On two axes of a gantry, members slide past each other with gaps of 59.5 and 57.5 mm between their faces. At the end of travel a rubber buffer on one must meet a steel stop on the other. Your part carries the buffer.

Heights are from the face it sits on, which is steel and can be tapped 17.5 mm deep. The buffer is 40 mm in diameter and 30 mm long, with an M8 stud 23 mm long, and points along the travel. The opposing stop is 54 mm wide and fills the gap from 9.5 or 7.5 mm upward, so the buffer should sit at mid-gap. The worst push is 6.6 kN, from a stalled drive plus a hanging load. Nothing may touch the passing face. In the narrower gap that face also carries a switch flag, 4 mm thick, which runs over your part, and a rack and a rail, which run past its two sides. These two are 58 mm apart, with the buffer's axis midway between them. Nothing may touch them either. Four per machine, 100 a year.

The middle of the wider gap puts the buffer's axis at 29.75 mm. The buffer then covers heights from 9.75 to 49.75 mm and lands fully on the opposing stop.

The block is milled S235, 40 mm along the travel, 54 mm wide and 50 mm high, which leaves at least 7.5 mm to the passing face, 3.5 mm to the flag on it, and 2 mm each to the rack and the rail at its sides. An M8 hole 30 mm deep takes the 23 mm stud, with 10 mm of metal behind it.

Two M8 screws go down through the block, 17 mm either side of the buffer's axis and clear of its thread. The push tries to tip the block over its back edge, 20 mm behind the screws, so each pulls 6,600 × 29.75 / (20 × 2) = 4.9 kN and can also see 3.3 kN of shear, which an M8 8.8 screw holds. Their heads sit in 12 mm deep counterbores, below the top. The block is blackened.

The model, in CadQuery:

```python
"""Buffer block."""

import cadquery as cq

CLEAR = {4: 4.5, 5: 5.5, 6: 6.6, 8: 9, 10: 11, 12: 13.5, 16: 17.5}  # ISO 273, medium

RAIL_T = 15
BLOCK_HALF = 52
GAP = RAIL_T / 2 + BLOCK_HALF
BUFFER_BLOCK_L = 40
LUG_W = 54
LUG_H = 50
LUG_SCREW = 17
LUG_BORE = 14
LUG_SINK = 12
BUFFER_Z = GAP / 2

length = BUFFER_BLOCK_L

block = (
    cq.Workplane("XY")
    .box(length, LUG_W, LUG_H, centered=(False, True, False))
    .translate((-length, 0, 0))
    .faces(">Z")
    .workplane(origin=(-length / 2, 0, LUG_H))
    .pushPoints([(0, -LUG_SCREW), (0, LUG_SCREW)])
    .cboreHole(CLEAR[8], LUG_BORE, LUG_SINK)
    .faces(">X")
    .workplane(origin=(0, 0, BUFFER_Z))
    .hole(8, 30)
)

result = block
```
